This part hangs the lower end of a stair truck's right track on the wheel axle and supports the track's drive shaft. From that shaft, with n forward and u up the track, the 20 mm axle is at (98, 12.7); a flanged bush, 23 mm outside with a 1.5 mm flange, runs on it. The shaft's 6004 bearing (42 × 12 mm) must float lengthwise. The track's beam is 63.5 mm wide, and M6 bolts cross it at n = ±16, u = 48 and 84, in 12 mm sleeves that stand 4 mm proud. The belt runs out to 42 mm from the shaft, 1 mm below the beam's face. Near the axle there are 16 mm between that face and a fixed bracket; from 60 mm out the bracket is thicker and leaves only 5 mm. Stowed, the part must stop on the bracket's edge, 60 to 95 mm from the axle, 23° below n and 14 mm above the line through the axle, with 190 N m. 1,000 a year.

Bearing, axle bush and stop belong in one plate, so their positions can't shift against each other. I mill it from 6061-T6. At 14 mm thick, plus the bush's 1.5 mm flange, it leaves 0.5 mm to the bracket near the axle. From 60 mm out only the finger meets the bracket, and overlaps its edge by 14 − 5 = 9 mm.

The bearing's seat is 13 mm deep for a 12 mm ring, with a 1 mm lip outside, so the ring floats but can't leave. Outside the beam's outline the inner face is cut back 1.5 mm, which gives the belt's edge 2.5 mm.

The sleeves enter 4 mm deep seats and act as dowels. Two opposite corners fit closely and the others have 0.3 mm of play, so the plate isn't over-located.

A long finger makes the stop. The 190 N m arrive as 2.4 kN about 78 mm from the axle. At the finger's root, 22 mm high and 12.5 mm thick, that is about 65 MPa.

CAD program (OpenSCAD, mm):

```openscad
// Right end plate. The 6004 floats in its bore, since the gear case's bearings locate the shaft.

$fn = 96;
eps = 0.01;

SIDES = [-1, 1];
LEAD = 0.5;  // lead-in chamfer of seats and shaft ends
CLEAR_M6 = 6.6;  // ISO 273 clearance hole
EASY = 0.02;
BEARING_6004 = [20, 42, 12];  // bore, outer diameter, width
AXLE = [-144, 127];
AXLE_D = 20;
BRACKET_W = 28;
BRACKET_BOLTS = [356, 55];
// from the axle: each end plate's finger ends the fold on its bracket's lower leg
STOP_FROM = 50;
STOP_TO = 95;
STOP_H = 14;
SHAFT = [-239, 100];
LEAN = 8.5;
STOW = 12;
BELT_PITCH = 10;
BELT_TEETH = 162;
SPROCKET_TEETH = 23;
SPAN = BELT_PITCH * (BELT_TEETH - SPROCKET_TEETH) / 2;
BEAM_R = 32.5;
BEAM_NOSE = SPAN - 16;  // centre of the beam's rounded upper end, far above this plate
PLATE_T = 14;
PLATE_TOP = 96;
PLATE_NOSE_R = 22;
PLATE_BOLT_N = 16;
PLATE_BOLT_U = [48, 84];
// the bolts clamp sleeves that pass through the beam and on into the end plate, as hollow dowels
PLATE_SLEEVE_D = 12;
PLATE_DOWEL = 4;
// room beside the belt, and each way for the 6004's outer ring, which a lip keeps in
PLATE_RELIEF = 1.5;
PLATE_FLOAT = 0.5;
PLATE_LIP_D = 36;
PLATE_AXLE = rotated(AXLE - SHAFT, -LEAN);

ORIGIN = [0, 0];
STOP_ANGLE = heading([0, BRACKET_BOLTS[1]] - AXLE);

PLATE_BOLTS = [for (u = PLATE_BOLT_U, k = SIDES) [k * PLATE_BOLT_N, u]];
PLATE_LOOSE = [0, 0.3, 0.3, 0];  // two sleeves, corner to corner, locate the plate

function rotated(v, a) = [v.x * cos(a) - v.y * sin(a), v.x * sin(a) + v.y * cos(a)];
function polar(r, angle) = r * [cos(angle), sin(angle)];
function heading(v) = atan2(v.y, v.x);
function unit(v) = v / norm(v);
function xy(c) = [c.x, c.y];

// The arc of radius r that rounds corner b between its neighbours a and c.
function fillet(a, b, c, r) =
    let (
        u = unit(a - b),
        v = unit(c - b),
        half = acos(u * v) / 2,
        centre = b + unit(u + v) * r / sin(half),
        start = heading(b + u * r / tan(half) - centre),
        sweep = sign(cross(b - a, c - b)) * (180 - 2 * half),
        steps = ceil(abs(sweep) / 360 * $fn)
    )
    [for (i = [0 : steps]) centre + polar(r, start + sweep * i / steps)];

// A flat-bottomed bore up from z = 0, with its lead-in.
module seat(d, depth) {
    rotate_extrude()
        polygon([
            [0, -eps], [d / 2 + LEAD + eps, -eps], [d / 2, LEAD],
            [d / 2, depth], [0, depth]
        ]);
}

// The outline of a band round two circles.
module belted(a, ra, b, rb) {
    hull() {
        translate(a) circle(ra);
        translate(b) circle(rb);
    }
}

// A polygon of corners [x, y] or [x, y, radius].
module rounded(corners) {
    n = len(corners);
    polygon([
        for (i = [0 : n - 1])
            let (c = corners[i])
            each len(c) == 3
                ? fillet(xy(corners[(i + n - 1) % n]), xy(c), xy(corners[(i + 1) % n]), c[2])
                : [c]
    ]);
}

module beam_outline() {
    belted(ORIGIN, BEAM_R, [0, BEAM_NOSE], BEAM_R);
}

// The bearing's carrier, with a nose on the wheel axle and a finger that lies on the bracket's lower leg when the tracks are stowed.
module end_plate_outline() {
    land = BRACKET_W / 2;
    back = BRACKET_W / 2 + STOP_H;
    belted(ORIGIN, BEAM_R, PLATE_AXLE, PLATE_NOSE_R);
    rounded([
        [-BEAM_R, 0], [BEAM_R, 0], PLATE_AXLE, PLATE_AXLE + [14, 16],
        [BEAM_R, PLATE_TOP, 5], [-BEAM_R, PLATE_TOP, 3]
    ]);
    translate(PLATE_AXLE)
        rotate(STOP_ANGLE + STOW - LEAN)
            rounded([
                [0, 0], [12, -18], [STOP_FROM, land, 10], [STOP_TO, land, 2],
                [STOP_TO, back, 6], [30, back + 12, 40], [-60, back + 13]
            ]);
}

module through_hole(d) {
    translate([0, 0, -eps])
        cylinder(d = d, h = PLATE_T + 2 * eps);
}

difference() {
    union() {
        translate([0, 0, PLATE_RELIEF])
            linear_extrude(PLATE_T - PLATE_RELIEF)
                end_plate_outline();
        // only the land on the beam reaches z = 0
        linear_extrude(PLATE_RELIEF + eps)
            intersection() {
                end_plate_outline();
                beam_outline();
            }
    }

    through_hole(PLATE_LIP_D);
    seat(BEARING_6004[1] + EASY, BEARING_6004[2] + 2 * PLATE_FLOAT);

    translate(PLATE_AXLE)
        through_hole(AXLE_D + 3);

    for (i = [0 : len(PLATE_BOLTS) - 1])
        translate(PLATE_BOLTS[i]) {
            through_hole(CLEAR_M6);
            seat(PLATE_SLEEVE_D + PLATE_LOOSE[i], PLATE_DOWEL);
        }
}
```
